- Carries one wrist drive through a robot's forearm: 6 N m peak at 3,000 rpm, ahead of a 110:1 reduction.
- All positions are from the rear end.
- A belt pulley is pressed on over the first 25 mm, with two Ø4 pins 3 mm from the end.
- Outside bearings, all of 30 mm bore: 27 to 36 mm, 762 to 769 mm and 1,468 to 1,475 mm.
- A splined hub is pressed over the last 30 mm and ends the shaft at 1,602 mm.
- A Ø10 shaft runs inside on four Ø19 bearings. Their O-ringed carriers are made to suit the bore, which must be at least 22 mm, and are pushed in from the rear.
- It turns inside another tube of 46.2 mm bore.
- Dry; 300 a year.

Torque hardly loads this shaft, but whirl could ruin it. Between the first two bearings it spans 734 mm. A tube of Ø30 with a 26.2 mm bore, taken as pinned there, whirls at about 9,000 rpm, and still above 7,000 with the inner shaft's mass. That is well over twice the running speed.

The thin wall keeps weight down and leaves good room for the inner carriers. At 6 N m the shear stress is 2.7 MPa, and the whole length twists by 0.2°, which the reduction makes negligible.

Structural steel tube is enough, sawn to length. It is ground from end to end to 29.96 mm, so the bearings slide along to their places and are bonded there. Pulley and hub are pressed onto the same diameter, so no steps are needed.

A 2 mm ramp in the rear mouth leads the O-rings in. The pin holes leave only 1 mm of tube behind them, so the press fit has to carry the torque.

The model, in CadQuery:

```python
"""A5 shaft. z runs forward from the robot's elbow axis: the rear end is at z = -232, the front end at 1370, and the wrist centre lies beyond it at 1545."""

import cadquery as cq

SLIP = 0.04  # a pilot is so much under its nominal size
ARM_LENGTH = 1545
A5_SHAFT = (30, 26.2, -232, ARM_LENGTH - 175)  # diameter, bore, from, to
TUBE_RAMP = 2
PULLEY_PIN = (4, 8)
PULLEY_PINS_AT = 13
A5_BELT_AT = -216

d, hollow, start, end = A5_SHAFT

# Ground from end to end, so that its bearings slide along it.
shaft = (
    cq.Workplane("XZ")
    .polyline(
        [
            (d / 2 - SLIP / 2, end),
            (d / 2 - SLIP / 2, start),
            (hollow / 2 + 0.4, start),
            (hollow / 2, start + TUBE_RAMP),
            (hollow / 2, end),
        ]
    )
    .close()
    .revolve(360, (0, 0, 0), (0, 1, 0))
)

pin_holes = (
    cq.Workplane("YZ", origin=(0, 0, A5_BELT_AT - PULLEY_PINS_AT))
    .circle(PULLEY_PIN[0] / 2)
    .extrude(d / 2 + 1, both=True)
)

result = shaft.cut(pin_holes)
```
